Two legs a drone, 80,000 a year, fold down from the front arms to carry the nose on grass or gravel. Each turns on a 1.5 x 12 mm pin across the arm, and everything here is measured from that pin's axis: the arm's flat underside is 2.2 mm above it, two lugs on the arm reach 2.6 mm either side of the middle, and a rubber ring beside each lug must be squeezed to 0.8 mm to brake the leg. Folded, the leg points inboard along the arm, which is 10.0 to 10.4 mm wide there and has a 13.2 mm wide block on its sides from 6.8 mm inboard of the pin outward; a rotor passes 2.2 mm below the axis. Opened, it must stop slightly past upright, hold the axis at least 31 mm above the ground, and bear the full 2.6 N weight.

Past upright, the weight on level ground pushes the leg onto its stop and not shut. I choose 100 degrees of travel: a square heel on each knuckle then meets the arm's underside. At 32.5 mm long the leg holds the pin about 32 mm up. The foot's edges stand 3.8 and 6.2 mm outboard of the pin and the heel touches 1.5 mm from it, so 2.6 N becomes at most some 10.5 N at the heels. Glass-filled nylon carries that.

The plate is 13.2 mm wide, with a hollow 8 mm wide over a 1.1 mm floor. Two ribs underneath deepen toward the knuckles, where bending is greatest, and stay within 1.9 mm of the axis. They also run up through the plate and make its long edges solid, 2.6 mm thick; these cool more slowly than the floor and may show sink marks. Cheeks 1 mm thick rise beside the arm with 0.2 mm of play; they stiffen the leg and end 9 mm from the pin, short of the block.

The knuckles start 3.4 mm from the middle to squeeze the rings. Their 1.46 mm bores grip the pin, and are moulded by two side cores.

The part in CadQuery (millimetres):

```python
"""Leg. Drawn folded, about its pin. The knuckle's square heel is the stop, 10 degrees past upright."""

import cadquery as cq

DRAFT = 0.6  # degrees, on the moulded walls; short faces and small holes have none
ARM_L = 72
ARM_HALF = 5.5
ARM_WALL = 1.1
FRONT_TAPER = 0.6
LEG_X = 70
LEG_Z = -1.8
LEG_L = 32.5
LEG_HALF = 6.6
LEG_KNUCKLE = 1.9
LEG_BACK = -0.6
LEG_CHEEK, LEG_CHEEK_PLAY, LEG_CHEEK_END = 1, 0.2, 61  # its cheeks rise beside the arm, and end short of the hinge block
BLOCK_STEPS = (1.7, 3)
LEG_PIN_D = 1.5
LEG_PRESS = 0.04
LUG_Y = (0.8, 2.6)
RING_GAP = 0.8


def across(profile, y0, y1):
    """A side profile drawn from y0 to y1."""
    return cq.Workplane("XZ", origin=(0, y0, 0)).polyline(profile).close().extrude(y0 - y1)


def arm_half(front, x):
    return ARM_HALF - front * FRONT_TAPER * x / ARM_L


def leg_plan(inset, corner):
    """The leg's outline moved inward, with its two tip corners rounded."""
    x0, x1 = -LEG_L + inset, -LEG_KNUCKLE - 0.6 - inset
    y = LEG_HALF - inset
    return (
        cq.Sketch()
        .polygon([(x0, -y), (x1, -y), (x1, y), (x0, y), (x0, -y)])
        .vertices("<X")
        .fillet(corner)
        .reset()
    )


k, tip, end, fork = LEG_KNUCKLE, 1.8 - LEG_L, LEG_CHEEK_END - LEG_X, LEG_HALF - 0.15

# cheek
inner = [(x, arm_half(True, LEG_X + x) + LEG_CHEEK_PLAY) for x in (tip - 1, end + 1)]
outer = [(x, y + LEG_CHEEK) for x, y in reversed(inner)]
cheek_top = BLOCK_STEPS[1] - LEG_Z
cheek_side = (
    across([(tip, k), (tip + 0.3, k + 0.6), (end - 0.2, cheek_top), (end - 0.1, k)], 0, 10)
    .edges(cq.selectors.NearestToPointSelector((end - 0.2, 5, cheek_top)))
    .fillet(0.6)
    .edges(cq.selectors.NearestToPointSelector((tip + 0.3, 5, k + 0.6)))
    .fillet(0.5)
)
cheek = (
    cq.Workplane("XY", origin=(0, 0, k))
    .polyline(inner + outer)
    .close()
    .extrude(4, taper=DRAFT)
    .intersect(cheek_side)
)

# knuckle lug
lug = (
    across([(-6.5, k), (k, k), (k, -k), (-6.5, -k)], LUG_Y[1] + RING_GAP, fork)
    .edges("|Y and >X and >Z")
    .fillet(k - 0.05)
)

stiffener = across(
    [(tip - 1, k), (-4, k), (-4, -k + 0.05), (-8, -k + 0.05), (tip - 1, LEG_BACK + 0.1)],
    LEG_HALF - 2.6,
    LEG_HALF - 0.7,
)

side = cheek.union(stiffener).union(lug)

# tray
pocket = (
    cq.Workplane("XY", origin=(0, 0, LEG_BACK + ARM_WALL))
    .placeSketch(leg_plan(ARM_WALL, 1.6 - ARM_WALL))
    .extrude(k + 1 - LEG_BACK - ARM_WALL)
)
leg = (
    cq.Workplane("XY", origin=(0, 0, k))
    .placeSketch(leg_plan(0, 1.6))
    .extrude(LEG_BACK - k, taper=DRAFT)
    .cut(pocket)
    .union(side)
    .union(side.mirror("XZ"))
)

# pin hole
pin = cq.Workplane("XZ").circle((LEG_PIN_D - LEG_PRESS) / 2).extrude(7, both=True)
result = leg.cut(pin)
```
